- 2,000 a year; one shape must serve both sides of a two-jaw air gripper.
- Datum: the pivot, a hardened 3 m6 pin between cheeks 8 mm apart. Ahead is toward the part, out is away from the gripper's centre.
- It turns 17° to close; open, it leans 1° inward.
- An acetal piston, 11.85 mm across, pushes outward 17.5 mm behind. Its flat face starts 0.75 mm inside the pivot and travels 5.5 mm. 68 N at 6 bar, 90 N at most.
- The cylinder's wall, 8 to 11 mm behind, stands 3.75 mm out and must be cleared.
- A 6 mm spring pushes out, 6 mm ahead, with 28 to 43 N; its seat is 3 mm out.
- Closed, it stops on a body face 2.25 mm inside the pivot, 8.5 to 10.5 mm ahead.
- The body's web lies 4.65 mm inside the pivot, and its rib 4.65 mm behind, up to 1.25 mm out. The hub clears both by 0.15 mm, so that a jaw pushed against them takes its pin.
- It holds a rubber pad, 31 × 20 mm: centre 36.25 mm ahead, back 19 mm out. Four pegs on 13.5 × 11 mm, necks 3.5 × 1.5 mm, heads 4.7 mm.
- Up to 32 N at the pad's tip, 52 mm ahead.

The piston sits inside a wall that the jaw must climb over, so the tail arches across it and comes down on the piston with a crown. A radius of 10 mm keeps the contact on the acetal near 29 MPa at 6 bar.

Ahead of the pivot the arm cranks outward to a plate 3 mm thick and 20 mm wide. Its root narrows to the arm's 7.85 mm: 32 N on 32 mm gives 87 MPa there. The arch, about 2.8 mm thick, sees about the same. That can repeat at every grip, so I take 7075-T6, milled from flat bar and hard anodised.

The 3.08 mm pivot hole closes to 3.05 mm under the coat and runs greased, without a bush. A 6.3 mm pocket seats the spring, and the heel is a flat that lies square on its stop. The peg holes are counterbored 5.5 mm from outside to leave 1.5 mm under the heads. The shape is symmetric about its middle plane, so turned over it fits the other side.

The model, in FreeCAD:

```python
"""Jaw: origin on the pivot, ahead is -x, out is +y. PIVOT_Y, LAND_Y and STOP_Y are measured from the gripper's centre."""

import math
import FreeCAD as App
import Part
from FreeCAD import Vector

EDGE = 0.3  # chamfer of edges and hole mouths
PIVOT_Y = 10.75
LAND_Y = 1  # the piston's inner face with the jaw open
SLOT_W = 8
STOP_Y = 8.5  # the closing stop
TOE = 1  # degrees by which the open jaws lean inward
SWING = 17  # degrees from open to closed
ARM_T = SLOT_W - 0.15  # runs between the cheeks, with room for both anodic coats
PIVOT_HOLE_D = 3.08  # reamed, then hard anodised to 3.05: a greased running fit
PLATE_X = -21  # the plate's end next to the crank
PLATE_L = 30.5
PLATE_W = 20
PLATE_T = 3
PLATE_Y = 22  # outer face
PLATE_ROOT_R = 1.5
NECK_X = -16.5  # the arm's chamfers run out here
HUB_R = 4.5
HUB_BLEND_R = 3
BACK = [(-12.4, PLATE_Y, 6), (-7.7, 6.8, 11), (9.5, 9.2, 14)]  # crank, waist and arch: x, y, radius
CRANK = [(-17, PLATE_Y - PLATE_T, 3), (-13.2, 3.1, 4)]  # the crank's inner side: x, y, radius
HEEL_L = 10  # the heel is the flat that meets the closing stop
HEEL_R = 1
ARCH_Y = 5.5  # underside of the tail, where it clears the cylinder's wall
ARCH_X = 12.2  # where the underside turns down into the bore
ARCH_R = (3, 5)
TAIL_X = 21.8
TAIL_Y = 3.3
TAIL_FLAT = 2.5
TAIL_BEND_R = 4.5
TAIL_TIP_R = 0.8
CAM_X = 20.5  # centre of the crown that rolls on the piston
CAM_R = 10  # keeps the contact on the acetal under 30 MPa at the rated pressure
CAM_ARC = 24  # degrees of crown, toward the pivot
KNEE_X = 14.5  # between the crown and the arch
KNEE_R = 3
PEG_PITCH = (13.5, 11)
PEG_D = 3.5
RECESS_D = 5.5
RECESS_DEPTH = 1.5
PISTON_L = 9
SPRING_ARM = 6  # ahead of the pivot
SPRING_SEAT_Y = 3  # floor of the pocket in the jaw
SPRING_HOLE_D = 6.3  # the pocket


def turned(point, degrees):
    """A point of the jaw after a turn about the pivot; positive closes."""
    return App.Rotation(Vector(0, 0, 1), degrees).multVec(Vector(*point))


PAD_X = PLATE_X - PLATE_L / 2
CAM_Y = (LAND_Y + PISTON_L + CAM_R - PIVOT_Y - CAM_X * math.sin(math.radians(TOE))) / math.cos(math.radians(TOE))
PEGS = [(i * PEG_PITCH[0] / 2, j * PEG_PITCH[1] / 2) for i, j in ((-1, -1), (1, -1), (1, 1), (-1, 1))]


def rounded_path(corners):
    """Edges of the open path through the corners, each given as x, y, radius."""
    points = [Vector(x, y, 0) for x, y, _ in corners]
    edges = []
    start = points[0]
    for i in range(1, len(points) - 1):
        corner, radius = points[i], corners[i][2]
        if not radius:
            edges.append(Part.LineSegment(start, corner).toShape())
            start = corner
            continue
        back = (points[i - 1] - corner).normalize()
        ahead = (points[i + 1] - corner).normalize()
        half = back.getAngle(ahead) / 2
        first = corner + back * (radius / math.tan(half))
        last = corner + ahead * (radius / math.tan(half))
        middle = corner + (back + ahead).normalize() * (radius / math.sin(half) - radius)
        edges.append(Part.LineSegment(start, first).toShape())
        edges.append(Part.Arc(first, middle, last).toShape())
        start = last
    edges.append(Part.LineSegment(start, points[-1]).toShape())
    return edges


def jaw_outline():
    """The jaw seen along its pivot."""
    tip = PLATE_X - PLATE_L
    heel_y = STOP_Y - PIVOT_Y
    heel = turned((-HEEL_L, heel_y, 0), -TOE - SWING)
    crown = Vector(CAM_X - CAM_R * math.tan(math.radians(CAM_ARC / 2)), CAM_Y - CAM_R, 0)
    knee = crown.y + (crown.x - KNEE_X) * math.tan(math.radians(CAM_ARC))
    # blend between the heel and the hub
    blend_x = -math.sqrt((HUB_R + HUB_BLEND_R) ** 2 - (heel_y - HUB_BLEND_R) ** 2)
    blend = turned((blend_x, heel_y - HUB_BLEND_R, 0), -TOE - SWING)
    blend_start = turned((blend_x, heel_y, 0), -TOE - SWING)
    blend_end = blend * (HUB_R / (HUB_R + HUB_BLEND_R))
    blend_middle = blend + (blend_start + blend_end - blend * 2).normalize() * HUB_BLEND_R
    corners = [
        (HUB_R, 0, 0),
        (HUB_R, ARCH_Y, ARCH_R[0]), (ARCH_X, ARCH_Y, ARCH_R[1]), (KNEE_X, knee, KNEE_R), (crown.x, crown.y, CAM_R),
        (TAIL_X, crown.y, TAIL_TIP_R), (TAIL_X, TAIL_Y, TAIL_TIP_R), (TAIL_X - TAIL_FLAT, TAIL_Y, TAIL_BEND_R),
        *BACK[::-1],
        (tip, PLATE_Y, 0), (tip, PLATE_Y - PLATE_T, 0), *CRANK,
        (heel.x, heel.y, HEEL_R), (blend_start.x, blend_start.y, 0)]
    edges = rounded_path(corners)
    edges.append(Part.Arc(blend_start, blend_middle, blend_end).toShape())
    edges.append(Part.Arc(blend_end, Vector(0, -HUB_R, 0), Vector(HUB_R, 0, 0)).toShape())
    return Part.Face(Part.Wire(edges))


def slab(face, thickness):
    """The face extruded to both sides of the XY plane."""
    return face.translated(Vector(0, 0, -thickness / 2)).extrude(Vector(0, 0, thickness))


outline = jaw_outline()

# plate, thinned to the arm at its root
plate = slab(outline, PLATE_W).common(
    Part.makeBox(2 * PLATE_L, 2 * PLATE_Y, 2 * PLATE_W, Vector(NECK_X - 2 * PLATE_L, 0, -PLATE_W)))
for z in (ARM_T / 2, -ARM_T / 2 - PLATE_W):
    side = Part.makeBox(PLATE_L, 2 * PLATE_Y, PLATE_W, Vector(PLATE_X, 0, z))
    side = side.makeFillet(PLATE_ROOT_R, [e for e in side.Edges if e.BoundBox.YLength > PLATE_Y])
    plate = plate.cut(side)

# arm, whose chamfers lead it in between the cheeks
arm = slab(outline, ARM_T)
arm = arm.makeChamfer(EDGE, [e for e in arm.Edges if e.BoundBox.ZLength < ARM_T / 2])
jaw = plate.fuse(arm).removeSplitter()

# pivot hole
pivot_r = PIVOT_HOLE_D / 2
holes = [Part.makeCylinder(pivot_r, ARM_T, Vector(0, 0, -ARM_T / 2))]
for s in (1, -1):
    holes.append(Part.makeCone(pivot_r + EDGE, pivot_r, EDGE, Vector(0, 0, s * ARM_T / 2), Vector(0, 0, -s)))

# spring pocket
holes.append(Part.makeCylinder(SPRING_HOLE_D / 2, 2 * HUB_R, Vector(-SPRING_ARM, SPRING_SEAT_Y, 0), Vector(0, -1, 0)))

# peg holes: recessed outside, with a lead-in on the pad's side
for x, z in PEGS:
    outer = Vector(PAD_X + x, PLATE_Y, z)
    inner = Vector(PAD_X + x, PLATE_Y - PLATE_T, z)
    holes.append(Part.makeCylinder(PEG_D / 2, PLATE_T, inner, Vector(0, 1, 0)))
    holes.append(Part.makeCylinder(RECESS_D / 2, RECESS_DEPTH, outer, Vector(0, -1, 0)))
    holes.append(Part.makeCone(PEG_D / 2 + EDGE, PEG_D / 2, EDGE, inner, Vector(0, 1, 0)))

for hole in holes:
    jaw = jaw.cut(hole)

result = jaw.removeSplitter()
Part.show(result)
```
